Where a belt runs into the end head of a track, there is an opening between the beam's top and the belt that a finger could enter. Close it.

Take the middle of the beam's top edge, at the head's front face, as datum. The opening is 58 mm wide and starts at the beam. The tips of the belt's teeth pass 16.5 mm up. Two ribs, 3 mm high, run along the beam with 88 mm between them. The head has two M3 threads, 72 mm apart, 7.5 mm up. The carriage stops 15 mm short of the head's face.

The guard must never touch the belt, and should bear a push from a hand. Two per track, 600 a year.

A flat plate does this: 84 × 14 mm, laser-cut from 2 mm 5052 sheet.

Centred on the threads, it starts 0.5 mm above the beam and ends 14.5 mm up. That leaves 2 mm below the belt's teeth, too little for a finger and enough that the belt runs free. The 84 mm width covers the 58 mm opening with 13 mm on each side for the screws, and stays 2 mm inside each rib.

The plate lies against the head on both sides of the opening, so a push goes straight into the head, and 2 mm is stiff enough over 58 mm. With low screw heads it stands out less than 4 mm, well short of the carriage. Corners are rounded to 2 mm, the edges are tumbled because hands come near, and the plate is anodised.

The part in FreeCAD (millimetres):

```python
"""Pulley guard."""

import FreeCAD as App
import Part
from FreeCAD import Vector

BELT_WAY = 58
GUARD_WIDTH, GUARD_HEIGHT, GUARD_THICK = 84, 14, 2
CLEAR = {2.5: 2.9, 3: 3.4, 4: 4.5, 5: 5.5, 6: 6.6, 8: 9, 10: 11, 12: 13.5}


def pair(spacing, middle=0):
    return (middle - spacing / 2, middle + spacing / 2)


def block(xs, ys, zs, corner=0):
    """A box between pairs of coordinates, with its edges along Z rounded."""
    low, high = Vector(min(xs), min(ys), min(zs)), Vector(max(xs), max(ys), max(zs))
    size = high - low
    box = Part.makeBox(size.x, size.y, size.z, low)
    if not corner:
        return box
    upright = [e for e in box.Edges if e.BoundBox.ZLength > size.z / 2]
    return box.makeFillet(corner, upright)


def make_pulley_guard():
    """Closes the head's mouth between beam and belt to fingers. The origin is the middle of the face that lies on the head, 7.5 above the beam's top edge; y runs up, z away from the head."""
    guard = block(pair(GUARD_WIDTH), pair(GUARD_HEIGHT), (0, GUARD_THICK), corner=2)
    holes = [Part.makeCylinder(CLEAR[3] / 2, GUARD_THICK + 2, Vector(x, 0, -1)) for x in pair(BELT_WAY + 14)]
    return guard.cut(holes)


result = make_pulley_guard()
Part.show(result)
```
